Design the cushion between a wearer's lower back and the hip belt of an arm support, which is worn for full shifts, gets sweaty and is washed between hires. From its middle the belt's inner face is flat for 103.5 mm to each side and then turns forward at a radius of 90.5 mm; it is 82 mm high, rigid hip plates begin about 250 mm along it, and the cloth must be free to gather just behind them when the frame is narrowed, by up to 30 mm on each side. Four metal clamps with set screws end 2.5 mm behind the belt's inner face, 70 mm to each side and 46.75 mm above and below the middle, each 9 mm high, and mustn't be felt; the belt passes up to 100 N to the body, and 200 pads are needed a year.

A flat foam blank is enough here, because the belt itself curves it. I die-cut it from 10 mm sheet. Bare foam wouldn't do for the sweat and the washing, though: open cells soak, and foam without cloth is clammy on the back. The sheet is therefore soft closed-cell EVA foam with knitted cloth bonded to the wearer's side. It is washed lukewarm and dried in the air, because a hot dryer would shrink it.

Laid in loose, the pad would slip out of the belt, and glued in, it couldn't come off for the wash. Two strips of hook-and-loop tape hold it instead, each 25 mm wide and 180 mm long, with their middles 20 mm above and below the pad's. They keep to the flat middle, which is 207 mm long. The soft loop half is sewn through the pad, so that washing doesn't peel it off. I ask the belt's designer to sew the hook half, in the same sizes and places, to the belt's inner face.

The main strip is 78 mm high, 2 mm inside the belt's edge at top and bottom, and 422 mm long. Round the curve its ends stop about 34 mm short of the hip plates. At the frame's narrowest at most 4 mm of that is left, which a single fold of the 2 mm belt fills. That is why the tape stops within the flat of the back: the cloth can then gather behind the pad's loose ends too.

A strip of that height would leave the clamps bare, since they reach 51 mm from the middle. Over the flat of the back the pad therefore grows to 112 mm high for a width of 203 mm, and covers all four. Corners of 10 and 12 mm radius leave no sharp tips to lift or dig in.

CAD program (build123d, mm):

```python
"""Lumbar pad, drawn curved as it lies in the belt. The origin is the middle of the belt's inner face; x is up, y runs along the belt and z points to the wearer."""

from collections import namedtuple
from math import radians
from build123d import *

BELT_HEIGHT = 82
BELT_T = 2
BELT_SIDE = 196
BACK_HALF = 103.5
LUMBAR_HEIGHT = 112
LUMBAR_PAD_T, LUMBAR_PAD_WRAP = 10, 64  # closed-cell EVA foam, with knitted cloth toward the wearer and two strips of loop tape, 25 x 180, sewn on the back
Bend = namedtuple("Bend", "y angle radius skew", defaults=[0])
Cloth = namedtuple("Cloth", "blank t bends base", defaults=[(), 0])


def k_factor(radius, t):
    return 0.38 if radius <= t else 0.43 if radius <= 3 * t else 0.5


def allowance(angle, radius, t):
    return radians(abs(angle)) * (radius + k_factor(radius, t) * t)


def laid_out(t, *steps, start=0):
    """The bends, and the end of the blank, for a run of flat lengths and (angle, radius) pairs."""
    y, bends = start, []
    for step in steps:
        length = allowance(*step, t) if isinstance(step, tuple) else step
        if isinstance(step, tuple):
            bends.append(Bend(y + length / 2, *step))
        y += length
    return bends, y


def both_ways(bends):
    return [bend._replace(y=-bend.y) for bend in reversed(bends)] + bends


def bend_line(bend, t, share):
    """The line across the flat blank, a share of the way through a bend."""
    return Location((0, bend.y, 0), (0, 0, bend.skew)) * Pos(0, (share - 0.5) * allowance(bend.angle, bend.radius, t))


def curled(bend, t, share):
    """How the blank at that line moves as the bend is made."""
    pivot = t + bend.radius if bend.angle > 0 else -bend.radius
    return bend_line(bend, t, 0) * Pos(0, 0, pivot) * Rot(bend.angle * share, 0, 0) * Pos(0, 0, -pivot) * bend_line(bend, t, share).inverse()


def flat_places(cloth):
    """The place of each flat between the bends, with the base flat lying still."""
    places = [Location()]
    for bend in cloth.bends:
        places.append(places[-1] * curled(bend, cloth.t, 1))
    back = places[sum(bend.y < cloth.base for bend in cloth.bends)].inverse()
    return [back * place for place in places]


def bend_solids(cloth, bend):
    """The cloth within one bend: revolved where its width is even, lofted where it changes."""
    shares, face, rows = [k / 8 for k in range(9)], cloth.blank.face(), []
    for share in shares:
        line = bend_line(bend, cloth.t, share)
        cuts = sorted(face.intersect(line * Edge.make_line((-999, 0), (999, 0))).edges(), key=lambda edge: edge.center().X)
        rows.append([sorted((line.inverse() * cut @ k).X for k in (0, 1)) for cut in cuts])
    for spans in zip(*rows):
        sections = [curled(bend, cloth.t, share) * bend_line(bend, cloth.t, share) * Wire.make_polygon([(a, 0, 0), (b, 0, 0), (b, 0, cloth.t), (a, 0, cloth.t)]) for share, (a, b) in zip(shares, spans)]
        if all(abs(a - spans[0][0]) + abs(b - spans[0][1]) < 1e-4 for a, b in spans):
            axis = Axis((0, 0, cloth.t + bend.radius if bend.angle > 0 else -bend.radius), (1 if bend.angle > 0 else -1, 0, 0))
            yield Solid.revolve(Face(sections[0]), abs(bend.angle), axis.located(bend_line(bend, cloth.t, 0)))
        else:
            yield Solid.make_loft(sections)


def lumbar_pad_cloth():
    """Lines the belt from hip to hip, and is higher over the spine."""
    bends, end = laid_out(LUMBAR_PAD_T, BACK_HALF, (LUMBAR_PAD_WRAP, BELT_SIDE - BACK_HALF - BELT_T - LUMBAR_PAD_T), 12)
    with BuildSketch() as blank:
        RectangleRounded(BELT_HEIGHT - 4, 2 * end, 10)
        RectangleRounded(LUMBAR_HEIGHT, 2 * BACK_HALF - 4, 12)
    return Cloth(blank.sketch, LUMBAR_PAD_T, both_ways(bends))


cloth = lumbar_pad_cloth()

places, rest, solids = flat_places(cloth), cloth.blank.faces(), []
for bend, place in zip(cloth.bends, places):
    before, after = (Plane(bend_line(bend, cloth.t, share) * Rot(-90, 0, 0)) for share in (0, 1))
    solids += [place * Solid.extrude(face, (0, 0, cloth.t)) for face in split(rest, before, Keep.BOTTOM).faces()]
    solids += [place * solid for solid in bend_solids(cloth, bend)]
    rest = split(rest, after, Keep.TOP).faces()
solids += [places[-1] * Solid.extrude(face, (0, 0, cloth.t)) for face in rest]
with BuildPart() as piece:
    add(solids[0].fuse(*solids[1:], tol=1e-4) if cloth.bends else solids[0])

result = piece.part
```
